- The lid and load surface of a robot's coupling module, 778 × 560 mm with 42 mm corners.
- It carries 250 kg, at worst along a line across its middle.
- From its centre: two guides come up at x = ±220, with necks 43.7 mm across. Each pushes sideways on the lid with up to 2,250 N.
- Eight M8 screws at (±345, ±235) and (±212, ±225) hold it down on posts. Nothing may stand proud.
- The closed module, about 60 kg, is lifted by two eye bolts.
- Weight here helps: it presses the robot's rear wheels down. Up to 40 kg is allowed.
- Indoors, touched by hands. One per robot, 1,000 a year.

Usually I would save weight on a lid. Here it is wanted, so a plain 10 mm plate of S235 fits: about 34 kg, inside the allowance, with no ribs or frame to weld.

The thickness pays elsewhere too. With 250 kg on a line midway between the inner posts, 424 mm apart, bending stays near 28 MPa. Each guide bears on nearly the full 10 mm, at about 2,250 / (43.7 × 9) = 6 MPa. The guide holes are 44 mm, so the necks enter with 0.15 mm all round and also locate the lid.

All eight M8 screws are countersunk, and their heads use less than half the thickness. Two M8 threads at y = ±200, on the module's middle line, take the eye bolts, with 10 mm of thread each.

The plate is laser-cut, countersunk and tapped. Its edges are broken by 0.3 mm for hands, and it is zinc-plated because loads would scrape paint off.

The part in build123d (millimetres):

```python
"""Module deck. The necks of the two guides locate it, and it takes their side load."""

from build123d import *

SIDES = (-1, 1)  # left, right; also front, rear
CLEAR_HOLE = {3: 3.4, 4: 4.5, 5: 5.5, 6: 6.6, 8: 9, 10: 11}  # ISO 273, medium
SINK = 2.24  # head of an ISO 10642 screw over its thread
BEAM_SCREW_X = 212
MODULE_BOLT_Y = 225
MODULE_L = 778
MODULE_W = 560
MODULE_R = 42
LID_T = 10
POSTS = [(x, y) for x in (-345, 345) for y in (-235, 235)]
PIN_X = 220
GUIDE_NECK = 44
LIFTING_HOLES = [(0, s * 200) for s in SIDES]  # for two M8 eye bolts


def corners(x, y):
    return sorted({(i * x, j * y) for i in SIDES for j in SIDES})


MODULE_BOLTS = corners(BEAM_SCREW_X, MODULE_BOLT_Y)

with BuildPart() as deck:
    with BuildSketch():
        RectangleRounded(MODULE_L, MODULE_W, MODULE_R)
    extrude(amount=LID_T)
    with Locations(Plane.XY.offset(LID_T)):
        with GridLocations(2 * PIN_X, 1, 2, 1):
            Hole(GUIDE_NECK / 2)
        with Locations(*LIFTING_HOLES):
            Hole(8 / 2)  # M8
        with Locations(*POSTS, *MODULE_BOLTS):
            CounterSinkHole(CLEAR_HOLE[8] / 2, SINK * 8 / 2, counter_sink_angle=90)

result = deck.part
```
